We need 3,000 bushes a year for a solenoid vacuum valve, each to guide a 7.94 mm steel stem and to stop the plunger on top of that stem when the valve shuts. From the top face of the steel guide that holds the bush, the guide's 11.5 mm bore runs 7.5 mm down, a spring of 13.3 mm inside diameter surrounds the space below, a vent in the stem comes up to 23.8 mm below, and the stem's other bearing is centred 49 mm above. The plunger's flat underside, with a weld bead round the stem, must stop at 6.5 mm above the face inside a 20 mm bore, giving way less than 0.15 mm under an estimated 0.09 J, and gas from a stem vent at 1.2 to 4.2 mm must still escape sideways; all this is in vacuum without grease, at 5 to 60 °C.

PEEK can rub on steel without grease, gives off little gas and softens the landing. The bush is injection moulded; then its seat and bearing are turned in one chucking, so the stem runs true to the guide.

The head stands 6.5 mm high and sets where the plunger stops. I expect it to give about 0.07 mm under the blow, to be tested. An 11 mm cup, 4.5 mm deep, clears the weld bead, and a notch 2 mm wide and 2 mm deep across the rim lets the stem's gas out while the plunger lies there.

The seat is 11.58 mm, pressed in by 0.08 mm. Below it an 11.3 mm nose stays 1 mm clear of the spring all round. Only its last 6 mm bears on the stem, with 0.06 mm play. That puts the two bearings 66 mm apart, which limits tilt, and ends the bush 20 mm down, above the stem's vent. Over the bearing the bore opens to 8.5 mm and widens upwards as draft.

The model, in CadQuery:

```python
"""Guide bush. z = 0 is the top of the head, on which the plunger lands."""

from math import radians, tan
import cadquery as cq

EDGE = 0.3  # broken edges
LEAD_IN = 0.6  # where pieces are pushed together
PRESS = 0.08
STEM_D = 8
GUIDE_L = 7.5
GUIDE_TOP_Z = 77
BUSH_OD, BUSH_NOSE_D, BUSH_L, BUSH_BEARING_L, BUSH_RELIEF_D = 11.5, 11.3, 26.5, 6, 8.5
BUSH_HEAD_D, BUSH_CUP_D, BUSH_CUP_H = 16, 11, 4.5  # the head takes the closing blow; its cup clears the weld
BUSH_NOTCH = 2  # across the head: it passes the gas when the plunger lies there
PLUNGER_Z = 83.5
DRAFT = 1
BUSH_HEAD_H = PLUNGER_Z - GUIDE_TOP_Z
MOULD_TAPER = 2 * tan(radians(DRAFT))  # of a moulded round's diameter


def section(points):
    """Half section of a round piece, from (diameter, height) points; a third number rounds that corner."""
    corners = [(d / 2, z) for d, z, *_ in points]
    sketch = cq.Sketch().polygon(corners + corners[:1])
    for d, z, radius in [point for point in points if len(point) == 3]:
        sketch = sketch.vertices(cq.selectors.NearestToPointSelector((d / 2, z, 0))).fillet(radius).reset()
    return sketch


seat, seat_end, bearing = BUSH_OD + PRESS, -BUSH_HEAD_H - GUIDE_L, BUSH_BEARING_L - BUSH_L
bush = (
    cq.Workplane("XZ")
    .placeSketch(section([
        (BUSH_CUP_D + MOULD_TAPER * BUSH_CUP_H, 0), (BUSH_HEAD_D - MOULD_TAPER * BUSH_HEAD_H, 0, EDGE), (BUSH_HEAD_D, -BUSH_HEAD_H), (seat, -BUSH_HEAD_H),
        (seat, seat_end + LEAD_IN), (BUSH_NOSE_D, seat_end), (BUSH_NOSE_D, EDGE - BUSH_L), (BUSH_NOSE_D - 2 * EDGE, -BUSH_L), (STEM_D, -BUSH_L), (STEM_D, bearing),
        (BUSH_RELIEF_D, bearing + LEAD_IN), (BUSH_RELIEF_D - MOULD_TAPER * (bearing + BUSH_CUP_H), -BUSH_CUP_H), (BUSH_CUP_D, -BUSH_CUP_H, LEAD_IN),
    ]))
    .revolve(360, (0, 0, 0), (0, 1, 0))
    .cut(cq.Workplane("XY").box(BUSH_NOTCH, BUSH_HEAD_D, 2 * BUSH_NOTCH))
)

result = bush
```
